Two identical double gears form the middle of a small reducer, one driving the next; 400,000 are needed a year. Heights are from the gear's lower seat.

- Turns freely on a fixed 2 mm steel pin, between two bosses 7.85 mm apart.
- Driven at z 3.5 to 7.5 by a 12-tooth pinion: module 0.5, 20°, profile shift +0.3, centres 13 mm.
- Drives, at z 0.5 to 3.5, either its own twin's large wheel at 13 mm, or a 42-tooth wheel with shift −0.3 at 13.5 mm.
- Speed: up to 2,400 rpm.
- Torque: 11 mN m running on the slower gear, 41 mN m for up to a second when the motor stalls.
- Greased at assembly; indoor use, with dust kept out by a cover.

The centre distances fix the teeth: 40 on the wheel and 12 on the pinion, both of module 0.5. Twelve teeth would be undercut, so the pinion is shifted by +0.3 and the wheel by −0.3, which keeps the centres standard.

At stall the pinion's 3 mm pitch radius carries 41/3 = 14 N. Over 3 mm of shared face, with a form factor of about 0.3, that is 14/(3 x 0.5 x 0.3) = 31 MPa. Acetal bears this briefly, and runs well on a greased steel pin. Moulding gives both rings of teeth in one half of the mould, so they stay in line.

The pinion is 4 mm wide and the wheel 3. The wheel's web is thinned to 1.5 mm between hub and rim. The hub stands 0.4 mm above the wheel, so only the hub can rub on the upper boss. The gear is 7.4 mm high, which leaves 0.45 mm of end play, and its 2.2 mm bore runs freely on the pin.

CAD program (CadQuery, mm):

```python
"""Cluster gear."""

from math import acos, cos, degrees, pi, radians, sin, tan
import cadquery as cq

DRAFT = 1
LEAD_IN = 0.3
RUNNING_D = 2.2
MODULE = 0.5
BACKLASH = 0.2
SHIFT = 0.3
PINION_TEETH = 12
WHEEL_TEETH = 40
PINION_W, WHEEL_W, HUB_R = 4, 3, 2.3
CLUSTER_H = PINION_W + WHEEL_W + 0.4


def polar(radius, angle):
    return radius * cos(radians(angle)), radius * sin(radians(angle))


def flank(teeth, shift, reach, module=MODULE):
    """Radius and half angle of a 20 degree involute tooth at its root, on its flank and at its tip."""
    pitch, angle = module * teeth / 2, radians(20)
    base, root, tip = pitch * cos(angle), pitch + (shift - 1.25) * module, pitch + (shift + reach) * module
    involute = lambda a: tan(a) - a
    half = module * (pi / 2 + 2 * shift * tan(angle) - BACKLASH / 2) / (2 * pitch) + involute(angle)
    radii = [root, base, (base + tip) / 2, tip]
    return [(r, degrees(half - involute(acos(min(base / r, 1))))) for r in radii]


def gear_plan(teeth, shift=0.0, z=0):
    """A spur gear of module 0.5, with a tooth on the x axis; a pinion's tips are shortened to keep a land."""
    points = flank(teeth, shift, 0.9 if shift > 0 else 1)
    plan = cq.Workplane("XY", origin=(0, 0, z))
    for k in range(teeth):
        turn = 360 * k / teeth
        rise, fall = ([polar(r, turn + side * a) for r, a in points] for side in (-1, 1))
        plan = plan.lineTo(*rise[0]) if k else plan.moveTo(*rise[0])
        plan = (
            plan.lineTo(*rise[1])
            .threePointArc(rise[2], rise[3])
            .lineTo(*fall[3])
            .threePointArc(fall[2], fall[1])
            .lineTo(*fall[0])
        )
    return plan.close()


def web_recess(teeth, z, hub):
    """The ring that thins a wheel from above, between its hub and its rim."""
    rim = MODULE * teeth / 2 - 2.2
    return (
        cq.Workplane("XZ")
        .polyline([(hub, z + 1.5), (rim - 0.1, z + 1.5), (rim, z + WHEEL_W), (hub, z + WHEEL_W)])
        .close()
        .revolve(360, (0, 0, 0), (0, 1, 0))
    )


def make_cluster_gear():
    pinion = gear_plan(PINION_TEETH, SHIFT).extrude(PINION_W)
    wheel = gear_plan(WHEEL_TEETH, -SHIFT, PINION_W).extrude(WHEEL_W)
    post = (
        cq.Workplane("XY", origin=(0, 0, PINION_W + 1.5))
        .circle(HUB_R)
        .extrude(CLUSTER_H - PINION_W - 1.5, taper=DRAFT)
    )
    return (
        pinion.union(wheel)
        .cut(web_recess(WHEEL_TEETH, PINION_W, HUB_R))
        .union(post)
        .faces(">Z")
        .workplane(origin=(0, 0, CLUSTER_H))
        .hole(RUNNING_D)
        .faces("<Z")
        .edges(cq.selectors.NearestToPointSelector((0, 0, 0)))
        .chamfer(LEAD_IN)
    )


result = make_cluster_gear()
```
